- Job: gives a thin steel wall a full pipe thread. One boss each takes an oil filling coupling, a relief valve and a drain plug on a submersible robot.
- Walls: 4.76, 6.35 and 3.42 mm of mild steel, each with a 21.5 mm hole that the boss stands over. The joint must be permanent and tight.
- Fittings: all G1/2 (20.955 mm, pitch 1.814 mm). Two have studs 12 mm long; the plug's thread is 14 mm long.
- Each fitting seals with a ring on the boss's outer face. The largest has a 27 mm hexagon, 31.2 mm over its corners.
- Pressure: 0.3 bar from inside, or 2 bar of water from outside.
- Wet, gritty surroundings.
- 180 a year.

The thinnest wall would hold less than two turns of a G1/2 thread, so the thread needs metal of its own. I make one boss for all three places, in S235, which welds to the walls without trouble.

The longest thread that goes in is 14 mm. A length of 16 mm takes it whole and keeps its end 2 mm short of the wall.

The outside is 34 mm. That gives the 31.2 mm hexagon a full face to seat on and leaves 6.5 mm of wall round the thread, far more than 2 bar needs but useful against the heat of welding. The thread runs right through, so oil can pass and a tap can run out.

It is a plain turned ring, with its outer edges broken by 0.5 mm. The face that takes the sealing ring is turned square to the thread.

The part in build123d (millimetres):

```python
"""Filler boss."""

from build123d import *

LEAD_IN = 0.5
PIPE = {"G1/4": (13.157, 1.337, 11.8, 19, 6, 6), "G1/2": (20.955, 1.814, 19.05, 27, 10, 9), "G3/4": (26.441, 1.814, 24.5, 32, 19, 17)}
FILLER_D = 34
FILLER_L = 16


def turned(*section):
    """A body of revolution about z from its half section: (radius, z), or (radius, z, chamfer)."""
    points = []
    for before, here, after in zip(section[-1:] + section[:-1], section, section[1:] + section[:1]):
        p = Vector(*here[:2])
        points += [p + (Vector(*q[:2]) - p).normalized() * here[2] for q in (before, after)] if len(here) > 2 else [p]
    with BuildPart() as piece:
        with BuildSketch(Plane.XZ):
            with BuildLine():
                Polyline(*points, close=True)
            make_face()
        revolve(axis=Axis.Z)
    return piece.part


size = "G1/2"
d = FILLER_D
length = FILLER_L

result = turned((PIPE[size][0] / 2, 0), (d / 2, 0, LEAD_IN), (d / 2, length, LEAD_IN), (PIPE[size][0] / 2, length))
```
